An air gripper has an access hole in its nose plate. Through it a fitter sets the opening stop and greases the link. This part closes the hole.

- Datum: outer face of the plate. The hole is tapped M8 x 1 and runs 5.5 mm deep, down to a rubber buffer that must not be pushed out.
- An O-ring 10.5 x 1.5 lies in a face groove round the hole, 14.5 mm across outside and 1.15 deep. The part must press it down evenly.
- In front of the plate, the closed jaws stay at least 35 mm from the hole's axis.
- Removed and refitted often with a hand key; coolant and chips outside, IP67, -10 to 90 °C.
- Only slight air pressure from inside.
- 300 a year.

The load is small; what matters is a flat sealing face and a thread that survives refitting. I turn it from free-cutting steel 11SMnPb30 and nickel plate it against coolant.

The head is 17 mm across, so it covers the 14.5 mm groove with 1.25 mm to spare all round and seats metal to metal. It is 2.5 high, well clear of the jaws. The threaded end is 5.3 long and stops 0.2 short of the buffer.

A neck 6.4 x 1.5 under the head gives the thread tool its run-out and lets the head seat fully. The 4 mm hexagon socket is 2.5 deep, with a drilled hole 1 mm deeper for the broach's chips. That leaves 1.2 mm of wall at the neck, enough for a plug that only squeezes an O-ring.

The model, in build123d:

```python
"""Stop plug. Shuts the hole through which the opening stop is set and the link is greased."""

from build123d import *

BREAK = 0.4  # broken edge
PLUG_HEAD_D, PLUG_HEAD = 17, 2.5
PLUG_M = 8
PLUG_L = 5.3
PLUG_LEAD = 0.6
PLUG_NECK_D, PLUG_NECK, PLUG_KEY, PLUG_KEY_DEEP = 6.4, 1.5, 4, 2.5
UP = (Align.CENTER, Align.CENTER, Align.MIN)
DOWN = (Align.CENTER, Align.CENTER, Align.MAX)


def ring_cut(inner_d, outer_d, z, width):
    """Takes a ring about the z axis out of a turned piece."""
    with BuildPart(mode=Mode.PRIVATE) as ring:
        with BuildSketch(Plane.XY.offset(z)):
            Circle(outer_d / 2)
            Circle(inner_d / 2, mode=Mode.SUBTRACT)
        extrude(amount=width)
    add(ring.part, mode=Mode.SUBTRACT)


def rims(part, *places):
    """The circular edges at the given (diameter, z)."""
    return [e for e in part.edges().filter_by(GeomType.CIRCLE) if any(abs(2 * e.radius - d) < 0.005 and abs(e.arc_center.Z - z) < 0.005 for d, z in places)]


with BuildPart() as plug:
    Cylinder(PLUG_HEAD_D / 2, PLUG_HEAD, align=UP)
    Cylinder(PLUG_M / 2, PLUG_L, align=DOWN)
    chamfer(rims(plug, (PLUG_HEAD_D, PLUG_HEAD)), BREAK)
    chamfer(rims(plug, (PLUG_M, -PLUG_L)), PLUG_LEAD)
    ring_cut(PLUG_NECK_D, PLUG_M, -PLUG_NECK, PLUG_NECK)
    with BuildSketch(Plane.XY.offset(PLUG_HEAD)):
        RegularPolygon(PLUG_KEY / 2, 6, major_radius=False)
    extrude(amount=-PLUG_KEY_DEEP, mode=Mode.SUBTRACT)
    with Locations((0, 0, PLUG_HEAD)):
        Hole(PLUG_KEY / 2 - 0.001, PLUG_KEY_DEEP + 1)

result = plug.part
```
